- Holds the lower clamp on a robot's cable bundle, inside its hollow base. The bundle twists 170 degrees each way above this clamp.
- Datum: the vertical cable tube's axis, at the underside of its flange. The flange is 100 mm across with a 62 mm bore. Four M5 screws on an 86 mm circle hold it (front, rear, both sides) and may be shared.
- The bundle is 30 mm thick. It comes down the axis to 9 mm below the datum, then bends rearward on a 100 mm radius through 50 degrees into the clamp.
- Clamp seat: middle 34 mm behind the axis and 111 mm down, facing up and rearward, 40 degrees from vertical. The clamp's foot is 30 x 59 mm, with two M6 screws 40 mm apart across the bundle.
- Tube and bracket go in together from above through a 108 mm hole.
- Load: allow 100 N in any direction. Dry, some grease.
- 300 a year.

The clamp sits below and behind the flange, so the bracket must hang past the bundle without touching it. I cut it from 5 mm S235 by laser and bend it twice, by 90 and 50 degrees; a casting or weldment gains nothing here.

The foot is half a ring, 100 mm outside and 62 inside, so it leaves the tube open. It shares three of the flange's screws, front and sides. A 30 mm wide leg drops 21 mm ahead of the axis, which leaves 6 mm beside the 30 mm bundle. Slots on both sides of the leg let it bend without tearing the ring. Below the second bend the head widens to 32 x 60 mm for the clamp, with two M6 threads straight in the sheet.

With 100 N on the bundle, about 117 mm from the leg's root, that root sees 11,700 / 125 = 94 MPa. Everything stays inside the 108 mm hole. Zinc plating keeps rust off.

CAD program (CadQuery, mm):

```python
"""Base bracket. The origin lies on the tube's axis, 149 below the underside of its flange, with x forward and z up."""

from math import radians, sin, tan
import cadquery as cq

CLEARANCE = {5: 5.5}  # ISO 273

BLOCK = (30, 59, 42)
BLOCK_EYE = BLOCK[2] / 2
BLOCK_SCREWS, BLOCK_SCREW_D = [(0, y) for y in (-20, 20)], 6
J1_CARRIER_Z = 154
TUBE_BORE = 62
TUBE_FLANGE, TUBE_FLANGE_T = 100, 5
CABLE_TUBE_SCREW_CIRCLE, CABLE_TUBE_SCREW_D = 86, 5
BASE_BRACKET_T, BASE_BRACKET_Z = 5, J1_CARRIER_Z - TUBE_FLANGE_T
BASE_BRACKET_BACK, BASE_BRACKET_LEG, BASE_BRACKET_HEAD = -10, 30, (32, 60, 8)
TWIST_BEND, TWIST_BEND_Z, BASE_CLAMP_TILT = 100, 140, 50
BASE_CLAMP = (cq.Location((-TWIST_BEND, 0, TWIST_BEND_Z))
              * cq.Location((0, 0, 0), (0, 1, 0), BASE_CLAMP_TILT)
              * cq.Location(cq.Plane((TWIST_BEND + BLOCK_EYE, 0, -BLOCK[0] / 2), xDir=(0, 0, 1), normal=(-1, 0, 0))))
BASE_BRACKET_TOE = (BLOCK_EYE - BASE_CLAMP.toTuple()[0][0]) / sin(radians(BASE_CLAMP_TILT))  # from the leg's knee to the clamp's middle
BASE_BRACKET_KNEE = (BASE_CLAMP * cq.Location((BASE_BRACKET_TOE, 0, 0))).toTuple()[0][2]


def base_bracket_foot():
    """A half ring, with a relief on each side of the leg."""
    t, d, r = BASE_BRACKET_T, TUBE_FLANGE, CABLE_TUBE_SCREW_CIRCLE / 2
    return (
        cq.Workplane("XY", origin=(0, 0, BASE_BRACKET_Z))
        .circle(d / 2).circle(TUBE_BORE / 2).extrude(-t)
        .moveTo(BASE_BRACKET_BACK - d / 2, 0).rect(d, d).cutBlind(-t)
        .edges("|Z").edges("<X").fillet(t / 2)
        .pushPoints([(BLOCK_EYE + t, side * (BASE_BRACKET_LEG + t) / 2) for side in (-1, 1)])
        .slot2D(3 * t, t).cutBlind(-t)
        # room for the leg
        .moveTo(0, 0).rect(2 * (BLOCK_EYE + 3 * t), BASE_BRACKET_LEG).cutBlind(-t)
        .pushPoints([(0, -r), (r, 0), (0, r)]).hole(CLEARANCE[CABLE_TUBE_SCREW_D], t)
    )


t, x, top = BASE_BRACKET_T, BLOCK_EYE, BASE_BRACKET_Z
toe = [(BASE_CLAMP * cq.Location((0, 0, z))).toTuple()[0] for z in (0, -t)]
heel = BASE_BRACKET_KNEE - t * tan(radians(BASE_CLAMP_TILT / 2))

leg = (
    cq.Workplane("XZ")
    .polyline([(x + 3 * t, top), (x, top), (x, BASE_BRACKET_KNEE), *[(p[0], p[2]) for p in toe],
               (x + t, heel), (x + t, top - t), (x + 3 * t, top - t)])
    .close()
    .extrude(BASE_BRACKET_LEG / 2, both=True)
)
for u, v, radius in [(x, top, 2 * t), (x, BASE_BRACKET_KNEE, t), (x + t, heel, 2 * t), (x + t, top - t, t)]:
    leg = leg.edges(cq.selectors.NearestToPointSelector((u, 0, v))).fillet(radius)

length, width, corner = BASE_BRACKET_HEAD
head = (
    cq.Workplane(cq.Plane(BASE_CLAMP))
    .placeSketch(cq.Sketch().rect(length, width).vertices().fillet(corner))
    .extrude(-t)
    .pushPoints(BLOCK_SCREWS).hole(BLOCK_SCREW_D, t)
)

result = base_bracket_foot().union(leg).union(head)
```
